Each digit of a robot hand stands on a drive's output disc, and this part joins that disc to the two upright cheeks that hold the digit; heights count from its underside, 0.3 mm above the drive. The disc is 16 mm across with its top at 1.5 mm, four M1.6 threads on a 12 mm circle, two 2 mm reamed holes 5.4 mm from the axis, 45° to either side of straight back, and a screw head 5.7 mm wide that stands 1.45 mm proud, while the cheeks stand 28.1 mm apart and have 3 mm seats 1.1 mm deep, each round an M1.6 screw, 5.2 mm before and behind the axis at a height of 2.4 mm; one of each pair is a level slot, which takes up 0.1 mm of error in their distance. The disc turns with 0.92 N m, one cheek alone can bring 1.84 N m about the line across the cheeks, a 1.1 mm cable rises inside one cheek, and at full back-bend a housing comes down to 4.46 mm at 9.5 mm behind the axis, sloping up forward by 11°; 400 a year.

Torque should not rest on M1.6 screws, so every joint here has pegs milled from the solid. Two of 2 mm stand in the disc's holes, 7.64 mm apart, and take 0.92 / 0.00764 = 120 N each, about 40 MPa in shear. Two of 3 mm at each end enter the cheek's seats and take 1.84 / 0.0104 = 177 N each. The cheek screws' threads run through these pegs; the ring that remains sees about 36 MPa in shear.

The part is 4.6 mm high, enough for a 3 mm peg with metal above and below. A 1.5 mm recess takes the disc, and a 6.2 mm hole clears its screw head. The four disc screws sit in counterbores over 0.9 mm of metal.

At that height the rear edge would touch the swinging housing, so it is lowered by 0.5 mm, which leaves about 0.25 mm. A notch in one end passes the cable.

I mill it from 7075, for the sake of the small pegs and thin seats.

The model, in FreeCAD:

```python
"""Yoke base."""

import FreeCAD as App
import Part
from FreeCAD import Vector
from math import cos, radians, sin, sqrt, tan

PITCH = {1.6: 0.35, 2: 0.4, 2.5: 0.45, 3: 0.5, 4: 0.7}
CORE = {1.6: 1.25, 2: 1.6, 2.5: 2.05, 3: 2.5, 4: 3.3}
CLEAR = {1.6: 1.8, 2: 2.4, 2.5: 2.9, 3: 3.4, 4: 4.5, 6: 6.6}
HEAD_BORE = 3.6                            # takes an ISO 7045 M1.6 head, wherever the shank stands in its hole
LEAD_IN = 0.3
HORN_D = 16
HORN_OUT = 14.05
HORN_PCD = 12
HORN_PEG_D, HORN_PEG_R = 2, 5.4            # two pegs stand in the output disc's reamed holes, and take the torque off the screws
SLIP = 0.02                                # play of a cheek peg: one of each pair stands in a round seat, the other in a slot
PAIR_SLIP = 0.04                           # of two pegs that stand in two round holes: it takes up the scatter of their distance


def polar(origin, length, angle):
    return (origin[0] + length * cos(radians(angle)), origin[1] + length * sin(radians(angle)))


HORN_PEGS = [polar((0, 0), HORN_PEG_R, angle) for angle in (135, 225)]
CHEEK_SEAT = 14.95
CHANNEL_W = 6.2
YOKE_HALF = 7.5
BASE_H, BASE_R, BASE_SEAT, BASE_HOLE_Y, BASE_HOLE_Z = 4.6, 9.5, 1.5, 5.2, 2.4
BASE_RELIEF = 0.5                          # of the base's round at the back: the knuckle's module swings over it when the finger bends back
PEG_D = 3
BASE_PEG_L = 1


def turned(*profile):
    """A body of revolution about Z through (radius, z)."""
    points = [Vector(r, 0, z) for r, z in profile]
    face = Part.Face(Part.makePolygon(points + points[:1]))
    return face.revolve(Vector(0, 0, 0), Vector(0, 0, 1), 360)


def bore(d, depth, lead=LEAD_IN):
    """Cutter for a flat-bottomed seat that goes down from z = 0, with its lead-in."""
    return turned((0, 0), (d / 2 + lead, 0), (d / 2, -lead), (d / 2, -depth), (0, -depth))


def peg(length, d=PEG_D, play=PAIR_SLIP):
    """A pilot that stands up from z = 0."""
    r = (d - play) / 2
    return turned((0, 0), (r, 0), (r, length - LEAD_IN), (r - LEAD_IN, length), (0, length))


def tapped(d, depth):
    """Cutter for a blind thread that goes down from z = 0, with the tap drill's run-on and point."""
    core, floor = CORE[d] / 2, -depth - 2 * PITCH[d]
    return turned((0, 0), (d / 2, 0), (d / 2, -depth), (core, -depth), (core, floor), (0, floor - core * tan(radians(20))))


def facing(origin, normal):
    return App.Placement(Vector(*origin), App.Rotation(Vector(0, 0, 1), Vector(*normal)))


def sink(shape, placement):
    """The shape, moved to the placement."""
    return shape.transformed(placement.toMatrix())


def make_yoke_base():
    # the round stands out at the back between these two points
    x = sqrt(BASE_R ** 2 - YOKE_HALF ** 2)
    left, right = Vector(-x, -YOKE_HALF, 0), Vector(x, -YOKE_HALF, 0)
    sides = Part.makePolygon([
        right,
        Vector(HORN_OUT, -YOKE_HALF, 0),
        Vector(HORN_OUT, BASE_R, 0),
        Vector(-HORN_OUT, BASE_R, 0),
        Vector(-HORN_OUT, -YOKE_HALF, 0),
        left,
    ])
    back = Part.Arc(left, Vector(0, -BASE_R, 0), right).toShape()
    base = Part.Face(Part.Wire(sides.Edges + [back])).extrude(Vector(0, 0, BASE_H))

    harness = Part.makeBox(HORN_OUT + 3 - 11.2, 2.6, BASE_H, Vector(11.2, -1.3, 0))  # harness way
    harness = harness.makeFillet(1.2, [e for e in harness.Edges if e.BoundBox.ZLength > 1])
    base = base.cut(harness)

    relief = Part.makeBox(2 * BASE_R, BASE_R + 1 - YOKE_HALF, BASE_RELIEF + 1,
                          Vector(-BASE_R, -BASE_R - 1, BASE_H - BASE_RELIEF))
    base = base.cut(relief).removeSplitter()
    base = base.cut(sink(bore(HORN_D, BASE_SEAT), facing((0, 0, 0), (0, 0, -1))))
    base = base.cut(Part.makeCylinder(CHANNEL_W / 2, BASE_SEAT + 1.6))

    for x, y in HORN_PEGS:
        base = base.fuse(sink(peg(BASE_SEAT, HORN_PEG_D), facing((-y, x, BASE_SEAT), (0, 0, -1))))

    head_depth = BASE_H - BASE_SEAT - CHEEK_SEAT + HORN_OUT
    for angle in (0, 90, 180, 270):
        x, y = polar((0, 0), HORN_PCD / 2, angle)
        base = base.cut(Part.makeCylinder(CLEAR[1.6] / 2, BASE_H, Vector(x, y, 0)))
        base = base.cut(Part.makeCylinder(HEAD_BORE / 2, head_depth + 1, Vector(x, y, BASE_H - head_depth)))

    for way in (1, -1):
        for y in (BASE_HOLE_Y, -BASE_HOLE_Y):
            end = facing((way * HORN_OUT, y, BASE_HOLE_Z), (way, 0, 0))
            tip = facing((way * (HORN_OUT + BASE_PEG_L), y, BASE_HOLE_Z), (way, 0, 0))
            base = base.fuse(sink(peg(BASE_PEG_L, play=SLIP), end))
            base = base.cut(sink(tapped(1.6, BASE_PEG_L + 4.2), tip))
    return base.removeSplitter()


result = make_yoke_base()
Part.show(result)
```
